Where a welding robot's wrist swings, a 6 mm motor cable lies in a loose coil on the outside of the joint, and it needs a housing that keeps out spatter, dust and splashes. Take the swing axis on the joint's flat cover plate as datum, with x toward the forearm and z, seen from outside, a quarter turn clockwise from x: the coil's mean radius varies between 24 and 37 mm and its top, where the cable turns inward, lies 27 mm above the plate, while the cable comes up through a slot formed by 20 mm circles at (70, 26) and (94, 33). The plate has M4 tapped holes at (-30, 36), (-30, -36) and (67, 8), carries a 0.5 mm gasket, and has two screw heads 2.2 mm high at (51, 0) and (33, 39) that must be cleared, as must five more just outside, 7.6 mm across, at (-13, 49), (-46, 22), (-46, -22), (-13, -49) and (25.5, -44); we build 1,500 robots a year with one such joint each.

At its widest the coil reaches 37 + 3 = 40 mm from the axis, so the housing starts as a drum of 45.5 mm radius. A neck of 19 mm radius at (90, 28) takes in the cable slot, and straight sides join the two.

PC-ABS, injection moulded, gives this shape in one piece with a 2 mm wall. The cap is 30.6 mm high, which gives 29.1 mm inside with the gasket in place, and 29 mm once that is squeezed by a fifth; the cable needs 27 mm, so 2 mm stay free. In a cap of 28.6 mm the squeeze would take the last 0.1 mm, and the moving cable would rub on the roof. Sides with 3 degrees of draft release easily, and even at the top the inside radius is still about 42 mm.

Two of the screws lie 47 mm from the axis, just outside the drum. The flange has ears of 6 mm radius for them, and their wells are flutes in the drum's wall, so the moving cable never meets a screw. With 2 mm walls these wells would reach in to 40.2 mm from the axis, which leaves the widest coil only 0.2 mm; their walls are therefore 1.2 mm thick, for a gap of 1 mm. The third stands in a well between drum and neck. A 3 mm flange spreads the force on the gasket, and the outer top edge is rounded to 4 mm.

The model, in build123d:

```python
"""Cable cap, in the forearm's frame: the swing axis is at x = -615, z = 0, the plate's face at y = 108.4, and +y points outward.
The rim is drawn on the plate's face; the gasket lifts it by 0.5."""

import functools
import math
from types import SimpleNamespace as Sizes
from build123d import *

def ring(circle, angles, centre=(0, 0)):
    """Points on a bolt circle: at these angles, or so many evenly spaced."""
    angles = [360 * k / angles for k in range(angles)] if isinstance(angles, int) else angles
    return [(centre[0] + circle / 2 * math.cos(math.radians(a)), centre[1] + circle / 2 * math.sin(math.radians(a))) for a in angles]


FOREARM_LENGTH = 615
CLEAR = {3: 3.4, 4: 4.5, 5: 5.5, 6: 6.6, 8: 9, 10: 11, 16: 18}
CAP_HEAD = {3: (5.5, 2.5), 4: (7, 3), 5: (8.5, 4), 6: (10, 5), 8: (13, 6), 10: (16, 8), 12: (18, 10)}  # ISO 4762: across, key
SIDE = Sizes(back=-467, block=-493, rib=-511, inner=60, outer=102, parting=65, disc=56, room=84, floor=69, cover=108.4, cap=139)
CABLE_CAP = Sizes(outline=[(-FOREARM_LENGTH, 0, 45.5), (-525, 28, 19)], flange=1, screws=[*ring(94, (130, 230), (-FOREARM_LENGTH, 0)), (-548, 8)])


def spot(axis, u, v, level):
    return Vector(*{"X": (level, u, v), "Y": (u, level, v), "Z": (u, v, level)}[axis[-1]])


def outward(side):
    return spot(side, 0, 0, -1 if side[0] == "-" else 1)


def on(side, level, at=(0, 0)):
    """The plane of a face that looks toward side."""
    return Plane(spot(side, *at, level), x_dir=spot(side, 1, 0, 0), z_dir=outward(side))


def normals(outline):
    """The outward normal of the straight that leaves each circle."""
    found = []
    for a, b in zip(outline, [*outline[1:], outline[0]]):
        step = complex(b[0] - a[0], b[1] - a[1])
        lean = (a[2] - b[2]) / abs(step)
        found.append(step / abs(step) * complex(lean, -math.sqrt(max(1 - lean * lean, 0))))
    return found


def inset(outline, by, least=0.5):
    """The outline moved inward; corners that would vanish keep the least radius."""
    if len(outline) == 1:
        return [(*outline[0][:2], outline[0][2] - by)]
    moved, ways = [], normals(outline)
    for k, (u, v, r) in enumerate(outline):
        new = 0 if r == 0 else max(r - by, least) if r > 0 else min(r - by, -least)
        shift = (r - by - new) * (ways[k - 1] + ways[k]) / (1 + (ways[k] / ways[k - 1]).real) if new != r - by else 0j
        moved.append((u + shift.real, v + shift.imag, new))
    return moved


def arcs(outline):
    """Each circle's share of the belt: centre, radius, and its first, middle and last point."""
    ways = normals(outline)
    for k, (u, v, r) in enumerate(outline):
        centre, turn = complex(u, v), ways[k] / ways[k - 1]
        sweep = math.atan2(turn.imag, turn.real)
        sweep += math.copysign(2 * math.pi, r) if sweep * r < 0 else 0
        middle = ways[k - 1] * complex(math.cos(sweep / 2), math.sin(sweep / 2))
        yield centre, r, [centre + r * way for way in (ways[k - 1], middle, ways[k])]


def wire(axis, outline, level):
    if len(outline) == 1:
        return Wire([Edge.make_circle(outline[0][2], on(axis[-1], level, outline[0][:2]))])
    parts = [(r, [spot(axis, p.real, p.imag, level) for p in points]) for _, r, points in arcs(outline)]
    edges = []
    for (r, points), (_, following) in zip(parts, [*parts[1:], parts[0]]):
        edges += ([Edge.make_three_point_arc(*points)] if r else []) + [Edge.make_line(points[2], following[0])]
    return Wire(edges)


def lofted(axis, sections, edges=(0, 0)):
    """A solid through sections (level, outline), with radii on the edges of its two ends."""
    solid = Solid.make_loft([wire(axis, outline, level) for level, outline in sections], ruled=True)
    for (level, _), r in zip((sections[0], sections[-1]), edges):
        if r:
            solid = solid.fillet(r, [e for e in solid.edges() if all(abs(e.position_at(t).dot(outward(axis[-1])) - level) < 1e-4 for t in (0, 0.5, 1))])
    return solid


def prism(axis, outline, start, end, draft=0, edge=0):
    """An outline extruded from start to end, which narrows by the draft and ends in a rounded edge."""
    if draft or edge:
        return lofted(axis, [(start, outline), (end, inset(outline, abs(end - start) * math.tan(math.radians(draft))))], (0, edge))
    return Solid.extrude(Face(wire(axis, outline, start)), spot(axis, 0, 0, end - start))


def turned(profile, plane=Plane.XY):
    """A profile of (diameter, height) revolved about the plane's normal."""
    points = [Vector(d / 2, 0, h) for k, (d, h) in enumerate(profile) if (d, h) != profile[k - 1]]
    return Solid.revolve(Face(Wire.make_polygon(points)), 360, Axis.Z).transform_shape(plane.reverse_transform)


def tube(d, bore, low, high, plane=Plane.XY):
    return turned([(bore, low), (d, low), (d, high), (bore, high)], plane)


def wells(side, rim, points, m, high, floor=3, wall=2):
    """Screw wells that rise from the rim toward side: the recesses, the bosses round them, and the holes."""
    d = CAP_HEAD[m][0] + 1.5
    cone = lambda low, across, slope: [turned([(0, low), (across, low), (across + slope * high, high), (0, high)], on(side, rim, p)) for p in points]
    return cone(floor, d, 0.04), cone(0, d + 2 * wall, 0.04), [tube(CLEAR[m], 0, -1, floor + 1, on(side, rim, p)) for p in points]


def cover(form, room):
    with BuildPart() as part:
        add(form)
        add(room, mode=Mode.SUBTRACT)
    return part.part


def cable_cap_flange():
    """With two ears, which keep their screws outside the coil."""
    (drum, neck), (upper, lower) = inset(CABLE_CAP.outline, -CABLE_CAP.flange), ((*p, 6) for p in CABLE_CAP.screws[:2])
    return [neck, drum, upper, drum, lower, drum]


@functools.cache
def cable_cap_forms():
    high = SIDE.cap - SIDE.cover + 1
    beside_coil = wells("+Y", SIDE.cover, CABLE_CAP.screws[:2], 4, high, wall=1.2)  # thin, to clear the coil at its widest
    by_neck = wells("+Y", SIDE.cover, CABLE_CAP.screws[2:], 4, high)
    recesses, bosses, ways = (a + b for a, b in zip(beside_coil, by_neck))
    form = prism("Y", CABLE_CAP.outline, SIDE.cover, SIDE.cap, 3, 4).fuse(prism("Y", cable_cap_flange(), SIDE.cover, SIDE.cover + 3, 3)).cut(*recesses)
    return form, prism("Y", inset(CABLE_CAP.outline, 2), SIDE.cover - 1, SIDE.cap - 2, 3, 2).cut(*bosses).fuse(*ways)


result = cover(*cable_cap_forms())
```
